Researchers want to hang a small sampling claw on each front leg of a walking robot, just above the foot. The lower leg ends there in a tube 19.92 mm outside and 16 inside, with wires in it, of which 29 mm stays free between the foot's collar and the spring housing when the leg is fully pressed in; the tube is open at its lower end until the foot is screwed on. The claw brings a tongue for a 5 mm fork and a 3 mm pin, its load isn't fixed yet, and it must be possible to turn it to any direction; four holders a year, for use in sand.

A closed ring that slides on from the tube's open end is simpler than a split one and stiffer. I mill it from 6061-T6, 12 mm high, so more than half of the free length remains as clearance. The ring is 30 mm across with a 20 mm bore.

Two lugs reach 22 mm from the axis. One is slotted 5 mm wide as the fork, with 3.5 mm cheeks and a 3 mm cross hole 18.5 mm from the axis; 4 mm of metal remain between slot and bore. The other has 12 mm of M4 thread for a screw that presses on the tube. Loosened, it lets the claw turn to any angle.

The fork's slot has square inner corners, cut with a 5 mm disc cutter, and is 4.5 mm deep behind the pin's centre over its whole width. With inner corners of 2.2 mm radius, its full width would end 2.3 mm behind the pin's centre, which leaves a square-edged tongue only 0.8 mm of metal round the pin.

The screw's tip bears on a 2 mm tube wall, so it may only be tightened lightly. That suits a light claw. A heavy one would need a clamp that grips all round, and this is to be tested once the claw is chosen.

The part in CadQuery (millimetres):

```python
"""Tool clamp. On the front legs: a collar with a clevis for a sampling claw.
z points up the leg along the tube's axis, with 0 at the knee, so the part lies far below its origin."""

import cadquery as cq

CUTTER_R = 3.2  # inside corners where the lugs meet the ring
PISTON_D = 20
CLAMP_D, CLAMP_T, CLAMP_Z, CLAMP_LUG = 30, 12, -279, 22

base = cq.Workplane("XY", origin=(0, 0, CLAMP_Z))
mid_z = CLAMP_Z + CLAMP_T / 2

lugs = base.rect(2 * CLAMP_LUG, 12).extrude(CLAMP_T).edges("|Z").fillet(2)
clamp = (
    base.circle(CLAMP_D / 2)
    .extrude(CLAMP_T)
    .union(lugs)
    .edges("|Z")
    .filter(lambda e: abs(e.Center().x) < CLAMP_D / 2)
    .fillet(CUTTER_R)
    .cut(base.circle(PISTON_D / 2).extrude(CLAMP_T))
)

# square inside, for the claw's tongue: a 5 mm disc cutter, fed along z
slot_x0, slot_x1 = -CLAMP_LUG - 5, -CLAMP_D / 2 + 1
clamp = clamp.cut(
    base.center((slot_x0 + slot_x1) / 2, 0).rect(slot_x1 - slot_x0, 5).extrude(CLAMP_T)
)

clamp = clamp.cut(
    cq.Workplane("YZ", origin=(CLAMP_LUG, 0, mid_z)).circle(4 / 2).extrude(-CLAMP_LUG)
)
clamp = clamp.cut(
    cq.Workplane("XZ", origin=(-CLAMP_LUG + 3.5, 6, mid_z)).circle(3 / 2).extrude(12)
)

result = clamp
```
